- Job: hold the pin of a concealed hinge behind a steel panelboard front. Four such hinges carry the door.
- Datum: the pin's upright axis, at mid-height of the hinge.
- Mounting face: a steel flange 5 mm in front of the axis, ending 20 mm outboard. A window in it, 102 mm tall, ends 5.65 mm outboard.
- Pin: 5 mm, 141 mm long under an 8 mm head, entered from above. It must neither turn nor drop.
- Moving knuckle: 100 mm tall, 10.3 mm across, centred; it turns 96 degrees on the pin and rests its weight on this part. The door sheet weighs 10.8 kg (0.549 m² x 2.5 mm x 7.85).
- Load: 100 N at the open door's edge, shared by four, levers on a stop: 25 N x 323.5 / 12.64 = 640 N, pulling the pin rearward.
- Room: another leaf begins 21 mm outboard.
- 12,000 yearly, indoors.

The pin is pulled straight off the mounting face, so the curls and their roots set the thickness. Two knuckles, each 19.7 mm long, share the 640 N. At the notch's root, 5.65 mm from the axis, that bends a section of 41 mm³ (39.4 x 2.5² / 6): 640 x 5.65 / 41 = 88 MPa, against a yield of about 200. A pull near the door's corner loads the nearest hinge more.

The leaf is 2.5 mm DC01, 140 mm tall. The curls' inside radius is 2.5 mm, so they close on the pin without play and are pinched to hold it. The notch between them is 100.6 mm tall, which gives the moving knuckle 0.3 mm at each end and 0.5 mm outboard. The lower knuckle carries the weight.

Outboard of the notch a 14 mm strip joins the knuckles and keeps them in line. At 12,000 a year, a progressive die notches and curls it.

The model, in FreeCAD:

```python
"""Fixed leaf."""

from math import atan2, cos, hypot, radians, sin

import FreeCAD as App
import Part
from FreeCAD import Vector

RABBET_LAP = 32
HINGE_INSET = 12
LEAF_T = 2.5
PIN_D = 5
PIN_PLAY = 0.3
FIXED_W, CRANK_W, END_PLAY, CURL = 140, 100, 0.3, 285
HINGE_ROOM = 1
FIXED_R, CRANK_R = (PIN_D + LEAF_T) / 2, (PIN_D + PIN_PLAY + LEAF_T) / 2
FIXED_PATH = [(RABBET_LAP - HINGE_INSET, -FIXED_R), (0, -FIXED_R)]
KNUCKLE_R = CRANK_R + LEAF_T / 2
NOTCH_X, NOTCH_W = KNUCKLE_R + HINGE_ROOM / 2, CRANK_W + 2 * END_PLAY


def bent_section(path, thickness, curl):
    """A flat sheet along x; its end curls round the origin."""
    (x0, y0), (x, y) = path
    start, sweep = atan2(y, x), radians(curl)
    outer_r = hypot(x, y) + thickness / 2
    inner_r = hypot(x, y) - thickness / 2

    def arc_points(r):
        angles = (start, start + sweep / 2, start + sweep)
        return [Vector(r * cos(a), r * sin(a), 0) for a in angles]

    outer, inner = arc_points(outer_r), arc_points(inner_r)
    outer_end = Vector(x0, y0 - thickness / 2, 0)
    inner_end = Vector(x0, y0 + thickness / 2, 0)
    edges = [
        Part.LineSegment(outer_end, outer[0]).toShape(),
        Part.Arc(*outer).toShape(),
        Part.LineSegment(outer[2], inner[2]).toShape(),
        Part.Arc(*reversed(inner)).toShape(),
        Part.LineSegment(inner[0], inner_end).toShape(),
        Part.LineSegment(inner_end, outer_end).toShape(),
    ]
    return Part.Face(Part.Wire(edges))


section = bent_section(FIXED_PATH, LEAF_T, -CURL)
section.translate(Vector(0, 0, -FIXED_W / 2))
leaf = section.extrude(Vector(0, 0, FIXED_W))
notch = Part.makeBox(
    2 * NOTCH_X, 2 * NOTCH_X, NOTCH_W, Vector(-NOTCH_X, -NOTCH_X, -NOTCH_W / 2)
)

result = leaf.cut(notch).removeSplitter()
Part.show(result)
```
